The robot's battery stands on the base plate and must not lift or slide sideways. Something else already stops it fore and aft.

The battery is 230 mm wide, 200 mm long from front to back, 150 mm high and weighs 12 kg. Measured from its middle, the plate has an M5 thread 135 mm to each side, both 20 mm forward. Two foam pads, 30 × 30 mm and 3 mm thick, go on top of the battery, 90 mm to each side and in line with the threads; they grip well when squeezed to 2 mm. A deck lies 159 mm above the plate.

When the base drops off a sill, the battery can pull upward with its own weight, 118 N. To change the battery, we take off what stands behind it and slide it out backward, with the holder left in place. One per robot, 40 a year.

One strip over the top does both jobs. I make it from 2 mm aluminium 5052, which takes square bends with an inside radius of 2, laser-cut and folded four times on the brake. No tool has to be made for 40 a year.

The strip is 30 wide, like the pads. Its legs stand 0.5 clear of the battery on each side, so the battery slides out between them and is still located. The underside of the top lies 152 above the plate, which squeezes the pads to 2, and the outside reaches 154, 5 below the deck. The feet run out to 144, with a 5.5 hole at 135 for each screw.

The pads lie 20 ahead of the battery's middle, so when it lifts, it levers on its front bottom edge, 80 ahead of the pads. That puts up to 118 × 100 / 80 = 148 N on the two pads, or 74 N on each, 26.5 from the leg: 1.96 N m on a section of 20 mm³, or 98 N/mm². The sheet yields near 190.

The model, in OpenSCAD:

```openscad
// Battery strap. The origin lies on top of the plate, midway between the two threads: 20 ahead of the battery's middle. +Y points backward.

$fn = 96;

SHEET_T = 2;
BATTERY = [230, 200, 150];
STRAP_BOLT_X = 135;
STRAP_PAD = 2;
STRAP_W = 30;
CLEAR_5 = 5.5;  // clearance hole for M5
eps = 0.1;

side = BATTERY[0] / 2 + 1.5;
top = BATTERY[2] + STRAP_PAD + 1;
foot = STRAP_BOLT_X + 9;

level = SHEET_T / 2;     // centre line of the feet
bend = 1.5 * SHEET_T;    // centre line radius; the inside radius is one thickness

function arc(centre, r, from, to, steps = $fn / 4) =
    [for (i = [0 : steps])
        let (a = from + (to - from) * i / steps)
        centre + r * [cos(a), sin(a)]];

function reverse(points) = [for (i = [len(points) - 1 : -1 : 0]) points[i]];

// Left half of the centre line, shifted outward by d
function half_line(d) = concat(
    [[-foot, level + d]],
    arc([-side - bend, level + bend], bend - d, -90, 0),
    arc([-side + bend, top - bend], bend + d, 180, 90)
);

function full_line(d) = concat(
    half_line(d),
    [for (p = reverse(half_line(d))) [-p[0], p[1]]]
);

// The edge of the bent sheet
module strip() {
    polygon(concat(full_line(SHEET_T / 2), reverse(full_line(-SHEET_T / 2))));
}

difference() {
    rotate([90, 0, 0])
        linear_extrude(height = STRAP_W, center = true)
            strip();

    for (x = [-STRAP_BOLT_X, STRAP_BOLT_X])
        translate([x, 0, -eps])
            cylinder(d = CLEAR_5, h = SHEET_T + 2 * eps);
}
```
